Design the large gear that takes the waist motor's drive into the hollow reducer of a robot.

It sits on the reducer's input sleeve, 100.02 mm in diameter. Datum is the sleeve's shoulder, 110 mm across, on which the gear stands. The seat is 21 mm high and has a key 12 mm wide and 18 mm long that stands out 3 mm. The motor's pinion has 26 teeth of module 2.5 and a 20° pressure angle; its axis is 130 mm away, and its teeth reach from 1 mm below the datum to 21 mm above. The room around is 208 mm in diameter and greased.

Peak torque is 220 N·m in both directions, at up to 1,130 rpm. We can't grind teeth after hardening. Quantity: 1,500 a year.

The 130 mm centre distance and the pinion fix the count: 2 × 130 / 2.5 − 26 = 78 teeth, three to one. The tip diameter is 200 mm, which leaves 4 mm to the room's wall.

A 20 mm face lies within the pinion's 22 mm, so small height errors don't shorten the contact. The tooth force is 220 / 0.0975 = 2,260 N, or about 105 MPa at the root, which case-hardened 16MnCr5 carries easily.

The blank is a plain ring. It is turned, hobbed, broached for the keyway, case hardened and ground in the bore only. As the flanks stay as quenched, the teeth are cut thin: the mesh has 0.25 mm of backlash to take up growth and ovality.

The ground 100 mm bore is a light press fit that centres the gear, and the 3.3 mm deep keyway secures the drive. Chamfers of 1 mm lead the bore on.

The part in FreeCAD (millimetres):

```python
"""Centre gear."""

import math
import FreeCAD as App
import Part
from FreeCAD import Vector

SPUR_BACKLASH = 0.1  # of a mesh, in modules
MODULE, TEETH, WIDTH, BORE = 2.5, 78, 20, 100
LEAD = 1
KEY_WIDTH, KEY_HUB = 12, 3.3

ORIGIN, AXIS = Vector(0, 0, 0), Vector(0, 0, 1)


def polar(radius, angle):
    return Vector(radius * math.cos(math.radians(angle)), radius * math.sin(math.radians(angle)), 0)


def half_tooth(module, teeth, radius, backlash):
    """Half the angle that a 20 degree involute tooth takes at this radius; half of the mesh's backlash comes off each gear."""
    pressure, pitch = math.radians(20), module * teeth / 2
    roll = math.acos(min(pitch * math.cos(pressure) / radius, 1))
    return math.degrees((math.pi * module - backlash) / (4 * pitch) + math.tan(pressure) - pressure - math.tan(roll) + roll)


def spur_gaps():
    """The gaps between the teeth."""
    pitch = MODULE * TEETH / 2
    radii = [pitch - 1.25 * MODULE, pitch, pitch + 1.25 * MODULE]
    halves = [half_tooth(MODULE, TEETH, r, SPUR_BACKLASH * MODULE) for r in radii]
    low = [polar(r, half) for r, half in zip(radii, halves)]
    high = [polar(r, 360 / TEETH - half) for r, half in zip(radii, halves)]
    wire = Part.Wire([
        Part.Arc(*low).toShape(),
        Part.makeLine(low[-1], high[-1]),
        Part.Arc(*reversed(high)).toShape(),
        Part.makeLine(high[0], low[0]),
    ])
    gap = Part.Face(wire).extrude(Vector(0, 0, WIDTH))
    return [gap.rotated(ORIGIN, AXIS, k * 360 / TEETH) for k in range(TEETH)]


def centre_gear_section():
    tip = MODULE * (TEETH + 2) / 2
    points = [(tip, 0), (tip, WIDTH), (BORE / 2 + LEAD, WIDTH), (BORE / 2, WIDTH - LEAD),
              (BORE / 2, LEAD), (BORE / 2 + LEAD, 0)]
    return Part.Face(Part.makePolygon([Vector(r, 0, z) for r, z in points + points[:1]]))


# The seam of the blank lies in a gap and in the keyway
blank = centre_gear_section().revolve(ORIGIN, AXIS, 360).rotated(ORIGIN, AXIS, 180 / TEETH)
keyway = Part.makeBox(BORE / 2 + KEY_HUB, KEY_WIDTH, WIDTH, Vector(0, -KEY_WIDTH / 2, 0))
gear = blank.cut(spur_gaps()).cut(keyway)

result = gear.removeSplitter()
Part.show(result)
```
